Each above-knee amputee needs a stiff outer shell round a soft inner socket, to carry the thigh's forces down to the knee. Datum: knee axis, z up, x rearward, y medial.
- Its inside follows the soft socket, which sits on a plaster model of the wearer's limb.
- Its floor rests at z = 44 on a steel anchor. Inside, between floor and soft socket, lies an aluminium plate 70 mm across and 4 mm thick. Its four 11 mm posts on a 36 mm square pass through the floor and stand on the anchor.
- An air valve with a 27 mm body lies on the line through (-36.5, -9, 88) along (-0.5, -0.18, -0.85).
- A 5 mm binding post joins both shells on the lateral side at x = -37, z = 291.
- Loads: 1,226 N down, and 500 N forward at z = 265.
- The thigh muscles need room to swell at front and rear. The medial side must support the seat bone.
- The knee bends by 125 degrees. The hood over its valve motors then comes close to the rear wall, just above the floor.
- Sweat.
- 3,000 a year, no two alike, and no metal tool for any of them.

A shape that is used once can't pay for a mould, but the plaster model is already there. So glass and carbon sleeves are drawn over the soft socket on that model, between two film bags, and take up epoxy under vacuum. The shell then fits the inner socket without any further measuring. Only the bottom needs help: the soft socket's end is round, narrower than the plate, and stops about 4 mm above the floor. A plaster dummy fills out that end, down to a flat at z = 47.5 that is wide enough for the plate. It shapes the floor and the wall just above it during the lay-up and afterwards makes way for the plate. At the rear it must keep that wall drawn in as programmed, because the hood comes close there at full bend.

The thigh's push gives 500 x (265 - 44) = 110 N m at the floor. I lay up 3.5 mm: carbon braids in two layers for stiffness, with glass between them and on both faces, which keeps the carbon off the metal fittings. In the holes the carbon is cut bare, so all cut edges are sealed with epoxy before the fittings go in. A test coupon has to confirm the strength.

Brim and windows are routed afterwards. One window at the front and one at the rear let the soft socket give with the muscles. Both end short of the medial wall, which stays whole under the seat bone. The window corners are rounded. The holes are 11.5 mm for the posts, 27.5 mm for the valve and 5.5 mm for the binding post.

CAD program (CadQuery, mm):

```python
"""Socket frame."""

import math
import cadquery as cq


SOCKET_FLOOR = 44  # just over it the rear wall is drawn in, so that it clears the motors' hood at full bend
SOCKET_ROWS = [(SOCKET_FLOOR, -37, 39.5, 39, 2.1), (50, -47, 41, 45, 2.1), (57, -57.5, 43, 50.5, 2.1), (65, -68, 45.5, 55, 2.1), (80, -80.5, 49.5, 61, 2.1),
               (96, -86, 53, 65, 2.2), (115, -88, 57.5, 68, 2.2), (145, -88, 64.5, 71, 2.2), (175, -88, 70, 73, 2.2), (200, -87.5, 73, 74.5, 2.2),
               (224, -87, 76, 76, 2.2), (245, -86, 82, 77, 2.2), (265, -85, 91, 78, 2.2), (300, -82.5, 98, 79.5, 2.2), (365, -78.5, 108, 82, 2.2)]
SOCKET_PLIES = [("glass sleeve", 0.25), ("two carbon braids", 1), ("four glass sleeves", 1), ("two carbon braids", 1), ("glass sleeve", 0.25)]  # glass keeps the carbon off the metal
SOCKET_WALL, LINER_WALL, LINER_GAP = sum(thick for _, thick in SOCKET_PLIES), 3, 0.3
FRAME_BRIM = [(0, 248), (25, 252), (60, 243), (90, 241), (120, 253), (150, 277), (175, 297), (195, 310), (215, 321), (237, 325), (255, 321), (270, 311),
              (281, 295), (288, 274), (294, 252), (303, 235), (316, 225), (333, 224), (347, 236)]
FRONT_WINDOW_TURN = 15  # it faces this far to the lateral side
FRONT_WINDOW = [(-33, 119, 12), (-39, 258, 15), (-6, 258, 30), (52, 224, 14), (52, 119, 14)]  # corners (across, z, radius)
REAR_SILL, REAR_LINTEL = 86, 198
REAR_WINDOW = [(90, REAR_SILL), (-17, REAR_SILL, 16), (-15.5, 150, 150), (-4, REAR_LINTEL, 28), (90, REAR_LINTEL)]  # corners (x, z, radius)
REAR_WINDOW_END = [(-90, REAR_SILL), (18, REAR_SILL, 16), (18, REAR_LINTEL, 16), (-90, REAR_LINTEL)]  # corners (y, z, radius)
BRIM_SCREW_AT = (-37, 291)
BRIM_HOLE_D = 5.5
AIR_VALVE_FROM, AIR_VALVE_WAY = (-36.5, -9, 88), (-0.5, -0.18, -0.85)
AIR_VALVE_RISE = 3.5
AIR_BOSS_TOP = -3
AIR_LAND = AIR_BOSS_TOP - SOCKET_WALL - LINER_GAP - LINER_WALL
AIR_LAND_D, LAND_FLANK, AIR_SEAT_HOLE_D = 33, 50, 27.5  # the seat's flange lies flush in a sunk land, and its nut clamps both shells
ANCHOR_SQUARE = 36
BACKING_HOLE_D = 11.5


def rounded(corners):
    """A polygon whose corners (x, y, radius) are rounded."""
    sketch = cq.Sketch().face(cq.Wire.makePolygon([cq.Vector(c[0], c[1], 0) for c in corners], close=True))
    for x, y, radius in (c for c in corners if len(c) == 3):
        sketch = sketch.reset().vertices(cq.selectors.NearestToPointSelector((x, y, 0))).fillet(radius)
    return sketch.reset()


def polar(radius, angle):
    return radius * math.cos(math.radians(angle)), radius * math.sin(math.radians(angle))


def running(steps):
    """The running total of the steps, from 0."""
    totals = [0]
    for step in steps:
        totals.append(totals[-1] + step)
    return totals


def even(rows, count):
    """Rows at even steps, on curves that pass through the given ones and never overshoot them."""
    steps = [math.hypot(b[0] - a[0], max(abs(v - u) for u, v in zip(a[1:4], b[1:4]))) for a, b in zip(rows, rows[1:])]
    rates = [[(v - u) / h for u, v in zip(a, b)] for a, b, h in zip(rows, rows[1:], steps)]
    slopes = [rates[0], *([2 * p * q / (p + q) if p * q > 0 else 0 for p, q in zip(a, b)] for a, b in zip(rates, rates[1:])), rates[-1]]
    starts, out = running(steps), []
    for run in (i * starts[-1] / (count - 1) for i in range(count)):
        k = max(n for n in range(len(steps)) if starts[n] <= run)
        t, h = (run - starts[k]) / steps[k], steps[k]
        out.append(tuple((1 + 2 * t) * (1 - t) ** 2 * a + t * (1 - t) ** 2 * h * p + t * t * (3 - 2 * t) * b + t * t * (t - 1) * h * q
                         for a, b, p, q in zip(rows[k], rows[k + 1], slopes[k], slopes[k + 1])))
    return out


def inset(rows, wall, count):
    """Even rows of the face that lies one wall further in; the first row is a flat floor."""
    fine, low, high, out = even(rows, 2000), rows[0][0], rows[-1][0], []
    for level, *_, fullness in even(rows, count):
        z = level + wall * (high - level) / (high - low)
        near = [(row, math.sqrt(wall**2 - (row[0] - z) ** 2)) for row in fine if abs(row[0] - z) < wall]
        out.append((z, *(way * min(way * row[i] - reach for row, reach in near) for i, way in ((1, -1), (2, 1), (3, 1))), fullness))
    return out


def row_points(z, front, rear, half, fullness):
    ways = [polar(1, 10 * k + 20) for k in range(36)]
    spots = [(c / (size := (abs(c) ** fullness + abs(s) ** fullness) ** (1 / fullness)), s / size) for c, s in ways]
    return [cq.Vector((front + rear) / 2 + u * (rear - front) / 2, v * half, z) for u, v in spots]


def sections(rows):
    """One level wire for each row, to loft through."""
    rings = [row_points(*row) for row in rows]
    return [cq.Wire.assembleEdges([cq.Edge.makeSpline(points, periodic=True, parameters=list(range(len(points) + 1)))]) for points in rings]


def bore(d, start, way, depth):
    """A hole that is cut from a point along a direction."""
    return cq.Solid.makeCylinder(d / 2, depth, start, way)


SOCKET_SECTIONS = 44
SOCKET_OUTSIDE, SOCKET_INSIDE = even(SOCKET_ROWS, SOCKET_SECTIONS), inset(SOCKET_ROWS, SOCKET_WALL, SOCKET_SECTIONS)

socket_body = cq.Solid.makeLoft(sections(SOCKET_OUTSIDE))


def way_out(body, start, way):
    """Where a line from inside leaves a body, and the wall's normal there."""
    start, way = cq.Vector(*start), cq.Vector(*way).normalized()
    inside = cq.Edge.makeLine(start, start + way * 300).intersect(body)
    point = max((v.Center() for v in inside.Vertices()), key=lambda p: p.dot(way))
    spot = cq.Vertex.makeVertex(*point.toTuple())
    wall = min(body.Faces(), key=lambda face: face.distance(spot))
    return point, wall.normalAt(point)


air_valve_way = cq.Vector(*AIR_VALVE_WAY).normalized()
air_valve_origin = way_out(socket_body, AIR_VALVE_FROM, AIR_VALVE_WAY)[0] + air_valve_way * AIR_VALVE_RISE
brim_screw_point, brim_screw_normal = way_out(socket_body, (BRIM_SCREW_AT[0], 0, BRIM_SCREW_AT[1]), (0, -1, 0))


def brim_curve(brim, radius):
    steps = [math.hypot((b[0] - a[0]) % 360, b[1] - a[1]) for a, b in zip(brim, [*brim[1:], brim[0]])]
    return cq.Edge.makeSpline([cq.Vector(*polar(radius, angle), z) for angle, z in brim], periodic=True, parameters=running(steps))


def above_brim(brim):
    face = cq.Face.makeRuledSurface(brim_curve(brim, 40), brim_curve(brim, 160))
    return cq.Solid.extrudeLinear(face, cq.Vector(0, 0, 150))


def valve_land(wall):
    """The flat land round the valve, that far outside the limb."""
    radius, depth = AIR_LAND_D / 2 + wall * math.tan(math.radians(LAND_FLANK / 2)), 9 + wall / 2
    return cq.Solid.makeCone(radius, radius + depth / math.tan(math.radians(LAND_FLANK)), depth,
                             air_valve_origin + air_valve_way * (AIR_LAND + wall), air_valve_way * -1)


def socket_laminate(brim):
    """The frame's cup up to that brim, before its windows are cut."""
    return (
        cq.Workplane(obj=socket_body)
        .union(cq.Workplane(obj=valve_land(LINER_WALL + LINER_GAP + SOCKET_WALL)))
        .cut(cq.Workplane(obj=cq.Solid.makeLoft(sections(SOCKET_INSIDE))))
        .cut(cq.Workplane(obj=valve_land(LINER_WALL + LINER_GAP)))
        .cut(cq.Workplane(obj=above_brim(brim)))
    )


front = cq.Plane(origin=(0, 0, 0), xDir=(*polar(1, FRONT_WINDOW_TURN + 90), 0), normal=(*polar(1, FRONT_WINDOW_TURN), 0))
front_window = cq.Workplane(front).placeSketch(rounded(FRONT_WINDOW)).extrude(-100)
rear_window = (
    cq.Workplane("XZ").placeSketch(rounded(REAR_WINDOW)).extrude(100, both=True)
    .intersect(cq.Workplane("YZ").placeSketch(rounded(REAR_WINDOW_END)).extrude(100, both=True))
)
backing_holes = (
    cq.Workplane("XY", origin=(0, 0, SOCKET_FLOOR))
    .rarray(ANCHOR_SQUARE, ANCHOR_SQUARE, 2, 2)
    .circle(BACKING_HOLE_D / 2)
    .extrude(SOCKET_WALL)
)

# laminated under vacuum over the inner socket, on the plaster model of the wearer's limb
frame = (
    socket_laminate(FRAME_BRIM)
    .cut(front_window)
    .cut(rear_window)
    .cut(backing_holes)
    .cut(cq.Workplane(obj=bore(AIR_SEAT_HOLE_D, air_valve_origin, air_valve_way * -1, 15)))
    .cut(cq.Workplane(obj=bore(BRIM_HOLE_D, brim_screw_point + brim_screw_normal, brim_screw_normal * -1, 12)))
)

result = frame
```
